- Needed: 200,000 a year, two per tool.
- Purpose: in the fixed handle of crimping pliers, two such pins hold a pair of flat spring levers between two side plates. They also fix the plates' distance.
- Across the tool, from the middle plane: the plates' inner faces are at ±3.2 mm and their outer faces at ±5.7 mm. Each plate has a 5.0 mm hole.
- The levers are 3 mm thick each, lie side by side and have 6.0 mm holes. They rock slightly on the pin as they bend.
- Load: up to 9 kN across the more heavily loaded pin, from the levers into both plates, repeated for 50,000 crimps.
- A grip slides over the plates afterwards and leaves 0.3 mm above each outer face.
- The joint is never taken apart.

The levers rub and press on the middle of this pin, while its ends must be riveted. I use 16MnCr5, cold headed and case hardened on the shoulder only, so the ends stay soft enough to upset.

The shoulder is 5.9 mm in diameter, which leaves 0.1 mm of play in the levers. Over two 3 mm layers the pressure is 9,000 / (5.9 × 6) = 254 MPa. Its 6.4 mm length spaces the plates, which rest on a ledge 0.45 mm wide at each end.

The ends fill the 5 mm holes. Each carries half the load in shear: 4,500 N / 19.6 mm² = 230 MPa. They are upset to heads 5.8 mm across and 0.3 mm high, low enough for the grip to pass. The pin is blackened before riveting.

CAD program (OpenSCAD, mm):

```openscad
// Lever pin.

$fn = 96;

PLATE_T = 2.5;
GAP = 6.4;
FACE = GAP / 2 + PLATE_T;
LEVER_PIN = [5.9, 5, 5.8];  // shoulder, end, head
PIN_HEAD = 0.3;
HEAD_FILLET = 0.25;

// The half profile of a round bar, centred, with rounded rims.
module bar_profile(height, diameter, fillet) {
    intersection() {
        offset(r = fillet)
            square([diameter - 2 * fillet, height - 2 * fillet], center = true);
        translate([0, -height / 2])
            square([diameter, height]);
    }
}

// The profile of the ring that is taken out of a pin, from z upward.
module groove(z, diameter, width) {
    translate([diameter / 2, z])
        square([diameter / 2, width]);
}

// Spaces the side plates; its ends are upset to fill their holes and form the heads.
module shoulder_pin(shoulder, end, head) {
    rotate_extrude() {
        difference() {
            bar_profile(2 * (FACE + PIN_HEAD), head, HEAD_FILLET);
            groove(-FACE, end, 2 * FACE);
        }
        translate([0, -GAP / 2])
            square([shoulder / 2, GAP]);
    }
}

shoulder_pin(LEVER_PIN[0], LEVER_PIN[1], LEVER_PIN[2]);
```
